A dashboard robot looks out of a round screen set into a 54 mm ball. This ring frames the screen, and all the inner parts hang from it. Positions are from the ball's centre, Z forward, Y up.

1. The ball's rim is 44.6 mm across at z 15.2. From there a conical seat falls inward at 30 degrees to a 42.8 mm bore, straight back to z 12. A round notch, 3 mm across, is centred at y 20.4.
2. The display's cover glass is 35.6 mm across, with its front at z 12.9 behind 0.5 mm of tape; the lit circle is 32.4 mm. The panel reaches back to z 10.5. Its bottom tab narrows from 20 mm wide at y -14.7 to 12 mm at y -20.3; below y -17.8 its front is stepped back to z 11.7.
3. A carrier behind bears at z 9.2. It takes 1.7 x 6 screws at x ±19.6 through 1.5 mm, pulling 100 N each in a fall.
4. The eyes must be level within 2 degrees. Edges toward people: radius 2.5 mm or more.
5. 20,000 a year; 60 °C air and sun.

The visible shape follows from two edges: a roll of 3.2 mm radius leaves the ball tangentially at the rim and runs into a 32.8 mm opening, just clear of the lit circle.

Moulded solid in PC-ABS, such a roll would sink. It is cored from behind to a wall of about 1.7 mm, which leaves a flat land for the tape. Matte paint covers it.

A 42.6 mm lip centres the ring in the bore with 0.1 mm a side, and a 2.8 mm key keeps it level. Four ribs centre the glass. Two longer keys reach back to z 10 and catch the tab 1.7 mm before the glass seats, so it cannot be stuck down turned.

Two bosses, 3.4 mm thick, stand between display and bore. Each gives a screw 2.8 mm of full thread: π × 1.7 × 2.8 = 15 mm², about 300 N at 20 MPa against 100 N.

The model, in CadQuery:

```python
"""Bezel."""

from math import atan2, degrees, radians, sqrt, tan
import cadquery as cq

BALL_D = 54
RIM_D = 44.6  # the shell's edge of the seam
BEZEL_D = 44.2  # the bezel's edge of the seam
OPENING_D = 32.8
PLAY = 0.1  # a side
DRAFT = 1
LEAD_IN = 0.5
MOUTH_D = 42.8
SEAT_ANGLE = 30
LIP_T, LIP_DEPTH = 0.8, 1.5
KEY_D, KEY_Y = 3, 20.4  # notch at the top of the mouth
ROLL_WALL, GROOVE_Z = 1.7, 14.9  # the roll is cored out from behind
RIB_ANGLES, RIB_L, RIB_T = (55, 125, 235, 305), 2.8, 1  # centre the window
TAB_KEY, TAB_KEY_AT, TAB_KEY_Z = (1.8, 1.4), 0.6, 10  # two keys take the display's tab before the tape grips; share of its flank
TAPE_T = 0.5
WINDOW_T = 0.8  # cover glass, which the display's maker bonds on
DISPLAY_D, DISPLAY_H, DISPLAY_T = 35.6, 38.1, 1.6  # 1.28 inch round panel
TAB_W = 12
TAB_ROOT_W = 20
CUSHION_T = 2
CUSHION_SQUEEZE = 0.7
SCREW_D = 1.7
PILOT_D = 1.35
PILOT_DEPTH = 5.6
BOSS_D = 3.8
EAR_X = 19.6


def other_leg(hypotenuse, leg):
    return sqrt(hypotenuse**2 - leg**2)


def lean(height, angle=DRAFT):
    return height * tan(radians(angle))


BALL_R, RIM_R, MOUTH_R, OPENING_R = BALL_D / 2, RIM_D / 2, MOUTH_D / 2, OPENING_D / 2
RIM_Z = other_leg(BALL_R, RIM_R)
ROLL_R = (RIM_R - OPENING_R) / (1 + RIM_R / BALL_R)  # tangent to the ball at the seam and to the opening
ROLL_Z = RIM_Z * (1 - ROLL_R / BALL_R)
LIP_R = MOUTH_R - PLAY
POCKET_R = DISPLAY_D / 2 + PLAY
TAB_ROOT = cq.Vector(TAB_ROOT_W / 2, -other_leg(DISPLAY_D / 2, TAB_ROOT_W / 2), 0)
TAB_TIP = cq.Vector(TAB_W / 2, DISPLAY_D / 2 - DISPLAY_H, 0)
TAPE_Z = ROLL_Z - TAPE_T
WINDOW_Z = TAPE_Z - WINDOW_T
DISPLAY_Z = WINDOW_Z - DISPLAY_T
CUSHION_Z = DISPLAY_Z - CUSHION_T + CUSHION_SQUEEZE


def seat_z(r):
    """Height of the cone on which the bezel sits."""
    return RIM_Z - lean(RIM_R - r, SEAT_ANGLE)


def pilot_hole(depth=PILOT_DEPTH):
    """A screw's pilot with its lead-in, going down from the origin."""
    return (
        cq.Workplane("XZ")
        .polyline([(0, 0), (SCREW_D / 2, 0), (PILOT_D / 2, -0.3), (PILOT_D / 2, -depth), (0, -depth)])
        .close()
        .revolve(360, (0, 0), (0, 1))
    )


def bezel_rib(length, width, tip_z, lead):
    """A rib that hangs from the bezel's groove. It bears with its face at x = 0, which ends in a lead-in."""
    high = GROOVE_Z + PLAY - tip_z
    spread = 2 * lean(high, DRAFT / 2)
    return (
        cq.Workplane("XY", origin=(length / 2, 0, tip_z))
        .rect(length, width)
        .workplane(offset=high)
        .rect(length + spread, width + spread)
        .loft()
        .edges("<Z")
        .edges("<X")
        .chamfer(lead)
    )


edge_r, roll_x = BEZEL_D / 2, OPENING_R + ROLL_R
lip_z = seat_z(MOUTH_R) - LIP_DEPTH
groove_in, groove_out = OPENING_R + ROLL_WALL, LIP_R - LIP_T
groove_r = (groove_out - groove_in) / 2
flank = TAB_TIP - TAB_ROOT

tab_key = (  # ends inside the lip
    bezel_rib(*TAB_KEY, TAB_KEY_Z, LEAD_IN)
    .translate((PLAY, 0, 0))
    .rotate((0, 0, 0), (0, 0, 1), degrees(atan2(flank.y, flank.x)) + 90)
    .translate(TAB_ROOT + flank * TAB_KEY_AT)
    .intersect(
        cq.Solid.makeCone(LIP_R - LEAD_IN, LIP_R - LEAD_IN + lean(BALL_R), BALL_R, pnt=cq.Vector(0, 0, TAB_KEY_Z))
    )
)

tall = seat_z(LIP_R) - CUSHION_Z
boss = (  # stands between the display and the mouth
    cq.Workplane("XZ")
    .polyline([(POCKET_R, CUSHION_Z), (LIP_R, CUSHION_Z), (LIP_R, GROOVE_Z + 0.2), (POCKET_R, GROOVE_Z + 0.2)])
    .close()
    .revolve(360, (0, 0), (0, 1))
    .intersect(
        cq.Solid.makeCone(BOSS_D / 2, BOSS_D / 2 + lean(2 * tall), 2 * tall, pnt=cq.Vector(EAR_X, 0, CUSHION_Z))
    )
)

bezel = (
    cq.Workplane("XZ")
    .moveTo(OPENING_R, ROLL_Z)
    .threePointArc((roll_x, ROLL_Z + ROLL_R), (edge_r, ROLL_Z + other_leg(ROLL_R, edge_r - roll_x)))
    .lineTo(edge_r, seat_z(edge_r))
    .lineTo(LIP_R, seat_z(LIP_R))
    .lineTo(LIP_R, lip_z + 0.3)
    .lineTo(LIP_R - 0.3, lip_z)
    .lineTo(groove_out, lip_z)
    .lineTo(groove_out, GROOVE_Z - groove_r)
    .threePointArc((groove_in + groove_r, GROOVE_Z), (groove_in, GROOVE_Z - groove_r))
    .lineTo(groove_in, ROLL_Z)
    .close()
    .revolve(360, (0, 0), (0, 1))
)

rib = bezel_rib(RIB_L, RIB_T, WINDOW_Z + PLAY, 0.3).translate((POCKET_R - PLAY / 2, 0, 0))
for angle in RIB_ANGLES:
    bezel = bezel.union(rib.rotate((0, 0, 0), (0, 0, 1), angle))
bezel = bezel.union(tab_key).union(tab_key.mirror("YZ"))

key = (  # the key keeps the eyes level
    cq.Workplane("XY", origin=(0, 0, lip_z + 0.3))
    .center(0, KEY_Y)
    .circle(KEY_D / 2 - PLAY)
    .extrude(LIP_DEPTH + 0.3)
    .cut(cq.Workplane("XY", origin=(0, 0, lip_z)).circle(LIP_R - LIP_T / 2).extrude(LIP_DEPTH + 1))
)
bezel = bezel.union(key)
bezel = bezel.union(boss).union(boss.rotate((0, 0, 0), (0, 0, 1), 180))

pilot = pilot_hole(GROOVE_Z - CUSHION_Z).rotate((0, 0, 0), (1, 0, 0), 180)  # cored to the wall, so that the crest doesn't sink
for x in (-EAR_X, EAR_X):
    bezel = bezel.cut(pilot.translate((x, 0, CUSHION_Z)))

result = bezel
```
